Two screw-gripping jaws, each 10.9 mm wide, hang from this part, which plugs into a 10 H7 seat 15 mm deep and is locked there by an M4 screw from the front. With the seat's lower face and the 5 mm bit's axis as datum, the jaws turn on 3.5 mm shanks with M2.5 ends, 22 mm down and 8.25 mm to front and rear; their 6 mm springs press 12.5 mm above the pivots, 6.5 mm long between here and a seat 10 mm from the axis, and the shut jaws' inner faces lie 5.52 mm from it. A feed tube 8.6 mm wide comes in on an axis leaning 26° that crosses the bit axis 29 mm down, and must rest with its upper side, the one toward the bit, 4.5 mm from that axis; over it the seat's body has a wing, whose underside lies square to the tube's axis and 28.8 mm up it from the crossing, and the shut jaws reach in under the holder 27.6 mm down; a crash pushes each jaw up with 40 N, and 400 holders are made a year.

Thin ears and cheeks have to carry pivots and knocks, so the holder is milled from heat-treated 42CrMo4, then nickel plated.

It is 18 mm wide. Slots of 11 mm for the jaws leave ears 3.5 mm thick. The slot floors are ground 5.5 mm from the axis, 0.02 mm clear of the shut jaws, to limit how far the pair can drift. Each near ear has a 3.5 mm hole and each far ear a 2.5 mm one, so a pivot's shoulder can clamp on the far ear alone.

The spigot is 9.96 mm and 14 long, with a flat for the lock screw that also sets the angle. The bit hole is 5.3 mm. Spring pockets 6.3 mm across stop 3.5 mm from the axis, which leaves 0.85 mm to that hole.

A wedge on the feed side has an 8.8 mm window with 1.1 mm cheeks, and the window's floor stops the tube in line.

CAD program (build123d, mm):

```python
"""Jaw holder."""

from math import cos, radians, sin
from build123d import *

FEED_ANGLE = 26
JUNCTION_Z = -29                # where the feed axis meets the bit axis
LEAD_IN = 0.3
WING_LOW = 28.8
SEAT_D = 10
HOLDER_W, HOLDER_T, HOLDER_H = 18, 11, 27
WEDGE_OUT, WEDGE_GAP = 7.5, 0.4
EAR_SPAN, EAR_TOP, EAR_ROOT_R, EAR_CHAMFER = 22, -9.5, 1, 1
SLIT_W = 0.4                                    # sawn, as the shop has no wire eroder
FURROW_X, FURROW_DEPTH = 5.7, 0.35              # vee grooves in line with the jaw slots' walls
FURROW_L = 7.3                                  # they end where the cutter meets the ears
JAW_SLOT_W = 11
PIVOT_Y, PIVOT_Z = (HOLDER_T + EAR_SPAN) / 4, -22
SPIGOT_L, SPIGOT_PLAY, SPIGOT_FLAT, SPIGOT_CHAMFER = 14, 0.04, 4.5, 0.6
BIT_HOLE_D = 5.3
PIVOT_D = 3.5
PIVOT_SINK_D, PIVOT_SINK_ANGLE = 2.8, 118               # leads the thread into the far ear and clears the shoulder's root
PIVOT_THREAD = 2.5
SPRING_ARM = 12.5
SPRING_POCKET_D, SPRING_FLOOR_Y = 6.3, 3.5      # in the holder
TUBE_W = 8.6
TUBE_H = 9
TUBE_PLAY = 0.2
FEED_SIN, FEED_COS = sin(radians(FEED_ANGLE)), cos(radians(FEED_ANGLE))
FEED = Plane(origin=(0, 0, JUNCTION_Z), x_dir=(FEED_COS, 0, -FEED_SIN), z_dir=(FEED_SIN, 0, FEED_COS))
WEDGE_TOP = WING_LOW - WEDGE_GAP
WINDOW_W = TUBE_W + TUBE_PLAY


def on_feed(out, along):
    """x and z of a place that is given on the feed axis."""
    return out * FEED_COS + along * FEED_SIN, JUNCTION_Z - out * FEED_SIN + along * FEED_COS


def cross_x(along, z=0):
    """Where a face square to the feed axis reaches the height z."""
    return (along - (z - JUNCTION_Z) * FEED_COS) / FEED_SIN


def flank_x(out, z):
    """Where a face that runs with the feed axis reaches the height z."""
    return (out + (z - JUNCTION_Z) * FEED_SIN) / FEED_COS


def corner(sketch, x, y):
    return sketch.vertices().sort_by_distance((x, y, 0))[0]


def holder_outline():
    with BuildSketch() as outline:
        Polygon((-HOLDER_W / 2, -HOLDER_H), (flank_x(WEDGE_OUT, -HOLDER_H), -HOLDER_H), on_feed(WEDGE_OUT, WEDGE_TOP),
                (cross_x(WEDGE_TOP), 0), (-HOLDER_W / 2, 0), align=None)
    return outline.sketch


with BuildPart() as holder:
    with BuildSketch(Plane.XZ):
        add(holder_outline())
    extrude(amount=HOLDER_T / 2, both=True)
    # Four slit ears, with the jaw slots between them
    with BuildSketch(Plane.YZ) as ear:
        runout = EAR_TOP + 2 * EAR_ROOT_R
        Polygon((0, -HOLDER_H), (EAR_SPAN / 2, -HOLDER_H), (EAR_SPAN / 2, EAR_TOP), (HOLDER_T / 2, EAR_TOP), (HOLDER_T / 2, runout), (0, runout), align=None)
        fillet(corner(ear, HOLDER_T / 2, EAR_TOP), EAR_ROOT_R)
        chamfer(corner(ear, EAR_SPAN / 2, -HOLDER_H), EAR_CHAMFER)
        with Locations((PIVOT_Y, PIVOT_Z)):
            Rectangle(EAR_SPAN, SLIT_W, align=(Align.MIN, Align.CENTER), mode=Mode.SUBTRACT)
        mirror(about=Plane.YZ)
    extrude(amount=HOLDER_W / 2, both=True)
    with BuildSketch():
        with Locations((0, HOLDER_T / 2)):
            Rectangle(JAW_SLOT_W, EAR_SPAN, align=(Align.CENTER, Align.MIN))
        mirror(about=Plane.XZ)
    extrude(amount=HOLDER_H, dir=(0, 0, -1), mode=Mode.SUBTRACT)
    with BuildSketch():
        with GridLocations(2 * FURROW_X, HOLDER_T, 2, 2):
            RegularPolygon(FURROW_DEPTH, 4)
    extrude(amount=-FURROW_L, mode=Mode.SUBTRACT)
    with Locations(Plane.YZ.offset(HOLDER_W / 2)):
        with Locations((-PIVOT_Y, PIVOT_Z), (PIVOT_Y, PIVOT_Z)):
            CounterSinkHole(PIVOT_D / 2, PIVOT_D / 2 + LEAD_IN, HOLDER_W / 2, counter_sink_angle=90)
    with Locations(Plane.YZ.offset(-JAW_SLOT_W / 2)):
        with Locations((-PIVOT_Y, PIVOT_Z), (PIVOT_Y, PIVOT_Z)):
            CounterSinkHole(PIVOT_THREAD / 2, PIVOT_SINK_D / 2, HOLDER_W / 2, counter_sink_angle=PIVOT_SINK_ANGLE)
    # Spigot with a flat for the lock screw, and the bit's hole
    with BuildSketch():
        Circle((SEAT_D - SPIGOT_PLAY) / 2)
    extrude(amount=SPIGOT_L)
    chamfer(holder.edges().sort_by(Axis.Z)[-1], SPIGOT_CHAMFER)
    with BuildSketch():
        with Locations((0, -SPIGOT_FLAT)):
            Rectangle(SEAT_D, SEAT_D, align=(Align.CENTER, Align.MAX))
    extrude(amount=SPIGOT_L, mode=Mode.SUBTRACT)
    with Locations((0, 0, SPIGOT_L)):
        CounterSinkHole(BIT_HOLE_D / 2, BIT_HOLE_D / 2 + SPIGOT_CHAMFER, SPIGOT_L + HOLDER_H, counter_sink_angle=90)
    # Window in the wedge; its floor stops the feed tube in line with the feed axis
    with BuildSketch(FEED):
        with Locations((-TUBE_H / 2, 0)):
            Rectangle(2 * TUBE_H, WINDOW_W, align=(Align.MIN, Align.CENTER))
    extrude(amount=WING_LOW, both=True, mode=Mode.SUBTRACT)
    # Pockets of the jaw springs
    for face in (Plane.XZ, Plane.XZ.rotated((0, 0, 180))):
        with Locations(face.offset(HOLDER_T / 2)):
            with Locations((0, PIVOT_Z + SPRING_ARM)):
                Hole(SPRING_POCKET_D / 2, HOLDER_T / 2 - SPRING_FLOOR_Y)
                Cone(SPRING_POCKET_D / 2, SPRING_POCKET_D / 2 + LEAD_IN, LEAD_IN, align=(Align.CENTER, Align.CENTER, Align.MAX), mode=Mode.SUBTRACT)

result = holder.part
```
